A plotter's pen carriage, 0.6 kg with its pen, rolls along this member between two end plates whose inner faces are 381.8 apart. Sag at mid-span must stay under 0.05 mm.

Datum: the member's own axis, y to the rear, z up.
- Carriage wheels: 15.2 across, with 45° flanks and a tread 5.8 wide. They run in front and behind, on upright axles at y = ±15.85.
- Drive belt: 6 wide, lies along the rear, between the wheels' treads and the axis, its back 8.3 from the axis.
- A 3 mm motor lead must lie along the top, covered.
- End plates: each has a hole for an M5 screw on the axis, and a 2.5 mm slotted spring pin at y = -7.75, z = 7.75 that reaches 9 mm in.

Pen drag of up to 2 N, 50 below the axis, tries to twist the member. Indoor use. One per machine, 2,000 machines a year.

The wheels' 45° flanks fit a stock 20 x 20 V-slot extrusion, whose slots also hold the belt and the lead. A snap-in strip can cover the lead. It is 6063-T6, sawn to 381.8 and anodised against wheel wear.

With I about 6,700 mm⁴, the carriage's 6 N gives 6 x 382³ / (48 x 69,000 x 6,700) = 0.015 mm of sag.

The core hole is 4.2, the tapping size for M5, so each end is simply tapped 12 deep. One central screw alone could let the beam turn. The drag makes 2 x 50 = 100 N mm, which a pin 11 mm off the axis takes with 9 N. Its hole is 2.6 wide and 10 deep, drilled in a jig in the upper front corner. The profile is solid there, and 0.95 mm of wall remains to each outer face.

CAD program (build123d, mm):

```python
"""Beam, drawn along z from its middle, with x to the rear and y up."""

from build123d import *

PROFILE = 20
PROFILE_R = 1.5
VEE_W = 9.2
SLOT_W = 6.2
LIP_LEVEL = 8.2
CHAMBER_W = 11
FLOOR_LEVEL = 3.9
CORE_D = 4.2  # tap size of M5
RAIL_X = 180
WHEEL_W = 8.8
SHIM_T = 0.5
SPACER_L = 6
STAND_OFF = WHEEL_W / 2 + SHIM_T + SPACER_L  # from the middle of the wheels that carry an end plate along its side rail, at RAIL_X, to that plate
PLATE_X = RAIL_X + STAND_OFF
BEAM_L = 2 * PLATE_X
BEAM_THREAD = 12
KEY_AT = 7.75
KEY_HOLE = 2.6
KEY_DEPTH = 10
UP = (Align.CENTER, Align.CENTER, Align.MIN)
DOWN = (Align.CENTER, Align.CENTER, Align.MAX)


def slot_outline():
    """One slot of the profile, the one that opens to +y, from its right lip to its left."""
    top, w = PROFILE / 2, SLOT_W / 2
    half = [(VEE_W / 2, top), (w, top - VEE_W / 2 + w), (w, LIP_LEVEL), (CHAMBER_W / 2, LIP_LEVEL), (CHAMBER_W / 2, FLOOR_LEVEL + CHAMBER_W / 2 - w), (w, FLOOR_LEVEL)]
    return half + [(-x, y) for x, y in reversed(half)]


def profile(length):
    with BuildPart() as bar:
        with BuildSketch():
            RectangleRounded(PROFILE, PROFILE, PROFILE_R)
            with PolarLocations(0, 4):
                Polygon(*reversed(slot_outline()), align=None, mode=Mode.SUBTRACT)
            Circle(CORE_D / 2, mode=Mode.SUBTRACT)
        extrude(amount=length / 2, both=True)
    return bar.part


KEY_PLACE = (-KEY_AT, KEY_AT)  # in the beam's upper front corner

with BuildPart() as beam:
    add(profile(BEAM_L))
    for end in (-1, 1):
        with Locations(Plane((0, 0, end * BEAM_L / 2), z_dir=(0, 0, end))):
            Hole(2.5, BEAM_THREAD)  # M5
        with Locations(Plane((*KEY_PLACE, end * (BEAM_L / 2 - KEY_DEPTH)), z_dir=(0, 0, -end))):
            Cylinder(KEY_HOLE / 2, KEY_DEPTH, align=DOWN, mode=Mode.SUBTRACT)
            Cone(KEY_HOLE / 2, 0, 0.3 * KEY_HOLE, align=UP, mode=Mode.SUBTRACT)

result = beam.part
```
